Two packs of steel layers, each 13 mm long, form the toothed rotor of a stepper motor that moves 1.8° a step, a quarter of a tooth pitch. Each pack has 25 of these layers and one end layer, so 5 million are needed a year. The rotor turns in a 34 mm stator bore with a gap of 0.08 mm. The stator's own sheets, 0.5 mm thick, leave a disc of nearly that size as waste. Each pack is pressed on a knurl of 8.3 mm and lies against a ring magnet 33 mm across with an 8.5 mm bore. Together the packs pass 0.9 N m to the shaft, and they must stay in register while being pressed on.

The stator's waste disc is free material of the right kind, electrical steel M400-50A, so the first stations of the stator's die blank this sheet from it. The rim is ground to 33.84 mm on the finished rotor, which leaves the 0.08 mm gap.

Four steps of 1.8° make a pitch of 7.2°, hence 50 teeth. The gaps between them are round, 1.3 mm wide and 0.7 deep. That leaves teeth 0.82 mm wide, more than one and a half sheet thicknesses, so the punch doesn't bend them.

The 8.2 mm bore is 0.1 mm tight on the knurl. Each of the 52 layers passes only 0.9 / 52 = 0.017 N m. Five half-sheared pegs on a 9 mm radius, 1.5 mm across and 0.3 high, press into the next sheet's pits. They keep the teeth in line while the pack is pushed on the shaft.

CAD program (CadQuery, mm):

```python
"""Rotor sheet."""

from math import cos, radians, sin
import cadquery as cq

SHEET_T = 0.5
BORE_D = 34
ROTOR_TEETH = 50
AIR_GAP = 0.08
GULLET_D, TOOTH_DEPTH = 1.3, 0.7  # round gaps between the teeth
PEG_D, PEG_H, PEG_GRIP, ROTOR_PEG_R = 1.5, 0.3, 0.02, 9  # half-shear interlocks
TOOTH_PITCH = 360 / ROTOR_TEETH
ROTOR_D = BORE_D - 2 * AIR_GAP
KNURL_D = 8.3
KNURL_GRIP = 0.1


def polar(r, angle):
    return r * cos(radians(angle)), r * sin(radians(angle))


ROTOR_PEGS = [polar(ROTOR_PEG_R, 72 * i) for i in range(5)]
ROTOR_GULLETS = [polar(ROTOR_D / 2 - TOOTH_DEPTH + GULLET_D / 2, i * TOOTH_PITCH) for i in range(ROTOR_TEETH)]


def rotor_blank():
    """It is blanked from the middle of the stator's sheet."""
    gullets = cq.Workplane("XY").pushPoints(ROTOR_GULLETS).circle(GULLET_D / 2).extrude(SHEET_T)
    return (
        cq.Workplane("XY")
        .circle(ROTOR_D / 2)
        .circle((KNURL_D - KNURL_GRIP) / 2)
        .extrude(SHEET_T)
        .cut(gullets)
    )


blank = rotor_blank()
places = ROTOR_PEGS

sockets = (
    cq.Workplane("XY", origin=(0, 0, SHEET_T - PEG_H))
    .pushPoints(places)
    .circle(PEG_D / 2)
    .extrude(PEG_H)
)
pegs = (
    cq.Workplane("XY", origin=(0, 0, -PEG_H))
    .pushPoints(places)
    .circle((PEG_D + PEG_GRIP) / 2)
    .extrude(PEG_H)
)

result = blank.cut(sockets).union(pegs)
```
